Job: the roof of a 5-inch quadcopter, which also carries the battery. Coordinates in mm from the middle of the craft, x forward, y left.

It rests on eight posts, with M3 screws from above at (65, ±12.5), (±28.5, ±12.5) and (−76.5, ±10.8). Two camera plates, 1.5 thick and centred on y = ±11.75, push tabs up into it. The tabs are 5 long and 2 high, at x = 38.7 and 47.7. The camera sits between them, tilts up to 45° and must see out. Small boards may hang from M2 holes 20 square about the origin.

Propellers sweep 64.75 radius about (±69.1, ±82.35), close to this height.

The 250 g battery lies lengthwise under one or two 20 wide straps. In a knock it pulls with 25 N, perhaps all on one side. We build 2,000 craft a year with a 1 mm cutter as our finest.

The propellers limit the width. With straight sides at y = ±16 the nose ears clear the blade tips by 1.7 mm in plan, and behind the middle the plate narrows to 28.4 mm.

The strap slots have to fit inside that width. They are 43 mm long, enough for two 20 mm straps, and leave an outer rail of 1.8 × 2 mm. With 25 N sideways on one rail, 125 N·mm over 1.08 mm³ gives 115 MPa, or about 140 MPa with the strap off the middle of the slot. Carbon/epoxy sheet of 600 MPa takes that easily at 2 mm thick.

A round notch of 9 mm radius opens the nose back to x = 50.7, so the tilted camera can look up. The tab slots have 0.2 mm of play and corner reliefs for the 1 mm cutter.

Everything is drilled, routed and chamfered from above in one set-up, including the 0.3 mm lead-ins for the eight screws. Vents along the middle take out mass.

The model, in CadQuery:

```python
"""Top plate."""

import math
import cadquery as cq

NOSE_POST = (65, 12.5)
MID_POST = (28.5, 12.5)
TAIL_POST = (-76.5, 10.8)
SMALL_STACK = 20  # flight controller pattern 20 x 20, M2
M3_HOLE = 3.2
M2_HOLE = 2.2
LEAD_IN = 0.3  # at the mouths of the screw holes
PLATE_T = 2
CAMERA_T = 1.5
EDGE_CHAMFER = 0.4


def pair(x, y):
    return [(x, y), (x, -y)]


def four(x, y):
    return pair(x, y) + pair(-x, y)


def both_sides(half):
    """The whole outline from its left half, nose to tail."""
    return half + [(x, -y, r) for x, y, r in reversed(half) if y]


SMALL_HOLES = four(SMALL_STACK / 2, SMALL_STACK / 2)
END_POSTS = pair(*NOSE_POST) + pair(*TAIL_POST)
MID_POSTS = four(*MID_POST)
VENT_W = 2
VENT_R = VENT_W / 2
CHEVRON = (4.4, 7)  # the tip of a leg, from the apex
CROSS_VENT = both_sides([(-0.7, 0, 8), (5.9, 2.8, VENT_R), (3, 0, VENT_R)])
CAMERA_GAP = 22  # between the camera plates, for a mini camera
TAB_PLAY = 0.2  # the tabs only locate the plates; their pinched shoulders hold them
RELIEF_R = 0.55  # corner reliefs for a 1 mm cutter
HEAD_TABS, HEAD_TAB_L = (38.7, 47.7), 5
NOSE_EAR = (*NOSE_POST, 3.5)
TAIL_NOTCH = (-80, 0, -4.2)
TOP_OUTLINE = both_sides([
    (59.7, 0, -9), NOSE_EAR, (-27, 1, 15), (-40, 44.2, -30), (*TAIL_POST, 3.4),
    (-81.2, 10.5, -1.2), (-80, 2.3, 7), (-86, 4.8, 0.6), TAIL_NOTCH,  # horn
])
STRAP_SLOT = (43, 1.6)  # for battery straps 20 wide
STRAP_Y = 13.4
CROSS_SLOT_L = 16.6
CROSS_SLOTS = (14.3, -22.2)
NOSE_CHEVRONS = (24.8, 32.3)
DECK_CHEVRONS = (-31, -38)
DECK_DIAMONDS = [both_sides([(-11.5, 0, VENT_R), (-13.3, 1.4, VENT_R), (-17.5, 0, VENT_R)]),
                 both_sides([(-48.6, 0, VENT_R), (-54, 2.8, VENT_R), (-56.5, 0, VENT_R)])]
DECK_LEAF = [(-68.2, 2.3, 0.9), (-63.5, 2.4, 0.9), (-58.6, 7.5, 0.9), (-63.3, 6.5, 0.9)]


def outline(circles):
    """A plate-thick solid inside the circles and their tangents."""
    runs = []
    for (ax, ay, ra), (bx, by, rb) in zip(circles, circles[1:] + circles[:1]):
        heading = math.atan2(by - ay, bx - ax) - math.asin((rb - ra) / math.hypot(bx - ax, by - ay))
        right = (math.sin(heading), -math.cos(heading))
        runs.append(((ax + right[0] * ra, ay + right[1] * ra),
                     (bx + right[0] * rb, by + right[1] * rb)))
    wire = cq.Workplane("XY").moveTo(*runs[0][0])
    for (_, end), (onward, _) in zip(runs, runs[1:] + runs[:1]):
        wire = wire.lineTo(*end)
        if math.dist(end, onward) > 1e-6:
            wire = wire.tangentArcPoint(onward, relative=False)
    return wire.close().extrude(PLATE_T)


def chevron(width):
    """A V-shaped vent with its apex on the origin, open toward +x."""
    crook = width / 2 / math.cos(math.atan2(*CHEVRON))
    return outline(both_sides([(crook, 0, 0), (*CHEVRON, width / 2), (0, 0, width / 2)]))


def cross_vents():
    vent = outline(CROSS_VENT)
    return [vent.rotate((0, 0, 0), (0, 0, 1), angle) for angle in (0, 90, 180, 270)]


def deck_vents():
    """The leaves, diamonds and chevrons aft of the cross vents."""
    leaf = outline(DECK_LEAF)
    aft_chevron = chevron(VENT_W).rotate((0, 0, 0), (0, 0, 1), 180)
    return (
        [leaf, leaf.mirror("XZ")]
        + [outline(diamond) for diamond in DECK_DIAMONDS]
        + [aft_chevron.translate((x, 0, 0)) for x in DECK_CHEVRONS]
    )


def tab_spots(places):
    return [spot for x in places for spot in pair(x, (CAMERA_GAP + CAMERA_T) / 2)]


def tab_slots(places, tab):
    """Slots for the tabs of both camera plates, relieved in their corners."""
    x, y = (tab + TAB_PLAY) / 2, (CAMERA_T + TAB_PLAY) / 2
    r = RELIEF_R
    slot = (
        cq.Workplane("XY")
        .moveTo(-x, -y)
        .threePointArc((-x + r, -y - r), (-x + 2 * r, -y))
        .lineTo(x - 2 * r, -y)
        .threePointArc((x - r, -y - r), (x, -y))
        .lineTo(x, y)
        .threePointArc((x - r, y + r), (x - 2 * r, y))
        .lineTo(-x + 2 * r, y)
        .threePointArc((-x + r, y + r), (-x, y))
        .close()
        .extrude(PLATE_T)
    )
    return [slot.translate((*spot, 0)) for spot in tab_spots(places)]


plate = outline(TOP_OUTLINE).faces(">Z").edges().chamfer(EDGE_CHAMFER)

vents = deck_vents() + cross_vents() + tab_slots(HEAD_TABS, HEAD_TAB_L)
vents += [chevron(VENT_W).translate((x, 0, 0)) for x in NOSE_CHEVRONS]
for vent in vents:
    plate = plate.cut(vent)

result = (
    plate.faces(">Z").workplane(origin=(0, 0, PLATE_T))
    .pushPoints([(x, 0) for x in CROSS_SLOTS])
    .slot2D(CROSS_SLOT_L, VENT_W, 90)
    .cutThruAll()
    .pushPoints(pair(0, STRAP_Y))
    .slot2D(*STRAP_SLOT)
    .cutThruAll()
    .pushPoints(END_POSTS + MID_POSTS)
    .cskHole(M3_HOLE, M3_HOLE + 2 * LEAD_IN, 90)
    .pushPoints(SMALL_HOLES)
    .hole(M2_HOLE)
)
```
